The back gauge's beam stands on two posts, and a handwheel sets its height. Under each post we need a screw; a belt turns both together. Datum: the floor inside the post's sleeve, z up. The floor is 15 thick with a 14 mm hole, and the sleeve's bore is 50. The post is bored 22, and its lowest 15 mm will be threaded to suit you. Its lower end moves from z 12 to 82 and doesn't turn. Below the sleeve come a belt pulley, 26 long, and under it a handwheel with a 28 mm hub. Both have 14 mm bores, and the wheel has a 4 mm cross hole 10 below its top. The height must hold without a lock. Beam and posts weigh about 50 kg and may carry a 120 kg sheet: reckon 1.7 kN on one screw. Dust, little grease. 600 a year.

Holding without a lock asks for a shallow thread. M20 x 2.5 rises at 2.5 degrees, well under the friction angle of about 6, so the load can't turn it. M20 is also the largest coarse thread that passes the post's 22 mm bore. Strength is no question: 1700 N on a 225 mm2 core is 8 N/mm2.

The load stands on a 34 mm collar, 8 high, which presses on the sleeve's floor with 1700 / 754 = 2.3 N/mm2. The post at its lowest stays 4 mm above it. The thread ends at z 110, because the raised post's thread reaches 97.

Below the collar a 14 mm stem turns in the floor's hole and carries pulley and handwheel. It ends at z -68, inside the wheel's hub. A 4 mm cross hole takes the wheel's pin, which also keeps the screw from lifting out.

The screw is turned from C45 bar and left bright.

The part in build123d (millimetres):

```python
"""Lift screw."""

from functools import cache
from build123d import *

X, Y, Z = Vector(1, 0, 0), Vector(0, 1, 0), Vector(0, 0, 1)
SLEEVE_Z = (555, 715)
LIFT_D = 20
LIFT_L = 110
LIFT_COLLAR = (34, 8)
LIFT_STEM_D = 14
LIFT_SCREW_Z = SLEEVE_Z[0] + 15
LIFT_BELT_Z = SLEEVE_Z[0] - 16.1
HANDWHEEL_Z, HANDWHEEL_PIN = LIFT_BELT_Z - 10, 10


def at(point, z=Z, x=None):
    """A place whose own z, and x if given, point these ways."""
    z = Vector(z)
    return Location(Plane(origin=point, x_dir=(X if abs(z.X) < 0.9 else Y) if x is None else x, z_dir=z))


def outline(points):
    """A face from corners (u, v) or (u, v, radius)."""
    with BuildSketch() as sketch:
        Polygon(*[p[:2] for p in points], align=None)
        for u, v, radius in (p for p in points if len(p) > 2):
            fillet(sketch.vertices().sort_by_distance((u, v, 0))[0], radius)
    return sketch.face()


def turned(profile, mode=Mode.ADD):
    """Revolves corners (r, z) about z."""
    revolve(Plane.XZ * outline(profile), Axis.Z, mode=mode)


def boss(points, way, d, length, mode=Mode.ADD):
    with Locations(*[at(p, way) for p in points]):
        Cylinder(d / 2, length, align=(Align.CENTER, Align.CENTER, Align.MIN), mode=mode)


def drill(points, way, d, depth):
    boss(points, way, d, depth, Mode.SUBTRACT)


@cache
def make_lift_screw():
    """Its collar stands on the sleeve's floor at z = 0; pulley and handwheel sit on the stem."""
    (d, t), stem, wheel = LIFT_COLLAR, LIFT_STEM_D / 2 - 0.02, HANDWHEEL_Z - LIFT_SCREW_Z
    with BuildPart() as screw:
        turned([(0, wheel - 27), (stem, wheel - 27), (stem, 0), (d / 2, 0), (d / 2, t), (LIFT_D / 2, t), (LIFT_D / 2, LIFT_L - 2), (LIFT_D / 2 - 2, LIFT_L), (0, LIFT_L)])
        drill([(-LIFT_STEM_D / 2, 0, wheel - HANDWHEEL_PIN)], X, 4, LIFT_STEM_D)
    return screw.part


result = make_lift_screw()
```
